Tablets stand on edge in a charging cart, and this part separates them. A cart has 68, so we need 68,000 a year.

Dividers stand at 25 mm pitch. The tablets are up to 20 mm thick, 260 mm long, 200 mm high and 1 kg. Their rear edges must stop 235 to 240 mm behind the datum, which is the front end of the first slot that the divider uses. A divider can be set in two places, 48 mm apart: a wall stands 291 mm behind the datum in the front one and 243 mm in the rear one.

The shelf is 1.2 mm steel with a thin coat. In each place a divider has three slots in line, 3 mm wide, at 0 to 20, 122 to 150 and 227.7 to 235.7 mm. Staff must be able to fit and remove a divider by hand, without tools, from the front, and it mustn't go in the wrong way round. Fans draw air sideways across the tablets, in rooms up to 35 °C.

This quantity calls for injection moulding, and ABS is tough and springy enough for a built-in catch. The blade is 2.5 mm thick, which leaves 22.5 mm for a tablet. It is 240 mm long and 106 mm high, with six 41 mm windows for the cross draught.

Two hooks drop through the shelf and slide 6 mm back under it. Their necks are 12 and 20 mm long, to match the unequal slots, so the part fits one way only. A foot 18 mm wide keeps the blade upright.

At the rear, a slit frees an arm 36 mm long and 4 mm thick. Its 0.8 mm barb springs into the last slot. Lifting the barb takes about 4.5 N, and its steep front face turns that into a pull of roughly 10 N, to be tested.

A backstop 22 mm wide stops the tablets 238 mm behind the datum. The mould parts in the middle of the blade.

CAD program (FreeCAD, mm):

```python
"""Divider."""

import FreeCAD as App
import Part
from FreeCAD import Vector

T = 1.2
BACKSTOP_W, BACKSTOP_Z = 22, (8, 48)  # width, and the heights of its lower and upper ends
DIVIDER_L, DIVIDER_H, DIVIDER_T, FOOT_W, FOOT_T, EYE_D = 240, 106, 2.5, 18, 2, 41
DIVIDER_NOSE, DIVIDER_RADII = ((0, 44), (69, 71), (71, DIVIDER_H)), (28, 30, 14, 12)
EYES = [(41 + 57 * k, 28) for k in range(3)] + [(100 + 55 * k, 77) for k in range(3)]
HOOKS, HOOK_TOE, HOOK_T = ((20, 12), (150, 20)), 6, 6  # place and neck; unlike, so that it fits one way only
CATCH_L = 36
CATCH_T = 4
CATCH_Y = 228
BARB = 0.8
BARB_RAMP = 0.7

t, grip = DIVIDER_T / 2, -T - 0.3
across = Vector(DIVIDER_T, 0, 0)


def prism(points, direction):
    return Part.Face(Part.makePolygon(points + points[:1])).extrude(direction)


def plate(outline, y=0):
    return prism([Vector(-t, y + a, b) for a, b in outline], across)


corners = (*DIVIDER_NOSE, (DIVIDER_L, DIVIDER_H))

divider = plate([(0, 0), *corners, (DIVIDER_L, 0)])
for (y, z), radius in zip(corners, DIVIDER_RADII):
    corner = Vector(0, y, z)
    edge = min(divider.Edges, key=lambda e: e.CenterOfMass.distanceToPoint(corner))
    divider = divider.makeFillet(radius, [edge])

for y, z in EYES:
    divider = divider.cut(Part.makeCylinder(EYE_D / 2, DIVIDER_T, Vector(-t, y, z), across))

for y, neck in HOOKS:  # hooks that slide under the shelf
    hook = plate(
        [(-neck, 1), (-neck, grip - HOOK_T), (HOOK_TOE, grip - HOOK_T), (HOOK_TOE, grip - 0.6), (HOOK_TOE / 2, grip), (0, grip), (0, 1)],
        y - 0.1,
    )
    divider = divider.fuse(hook)

# a spring arm whose barb drops into the last slot
slot_y = DIVIDER_L - CATCH_L + 1
divider = divider.cut(Part.makeBox(DIVIDER_T, CATCH_L, 2, Vector(-t, slot_y, CATCH_T)))
divider = divider.cut(Part.makeCylinder(1, DIVIDER_T, Vector(-t, slot_y, CATCH_T + 1), across))
barb = plate([(CATCH_Y, 1), (CATCH_Y, 0), (CATCH_Y + BARB_RAMP, -BARB), (CATCH_Y + 2, -BARB), (CATCH_Y + 6, 0), (CATCH_Y + 6, 1)])
divider = divider.fuse(barb)

foot = prism(
    [
        Vector(x, 0, z)
        for x, z in [(-FOOT_W / 2, 0.08), (-t, 0), (t, 0), (FOOT_W / 2, 0.08), (FOOT_W / 2, FOOT_T), (0, FOOT_T + 0.3), (-FOOT_W / 2, FOOT_T)]
    ],
    Vector(0, DIVIDER_L - CATCH_L - 4, 0),
)
divider = divider.fuse(foot)

# the backstop
w = BACKSTOP_W / 2
backstop = prism(
    [
        Vector(x, DIVIDER_L + y, BACKSTOP_Z[0])
        for x, y in [(-w, -0.15), (-w, -1.85), (-t, -2), (t, -2), (w, -1.85), (w, -0.15), (t, 0), (-t, 0)]
    ],
    Vector(0, 0, BACKSTOP_Z[1] - BACKSTOP_Z[0]),
)
divider = divider.fuse(backstop)

result = divider.removeSplitter()
Part.show(result)
```
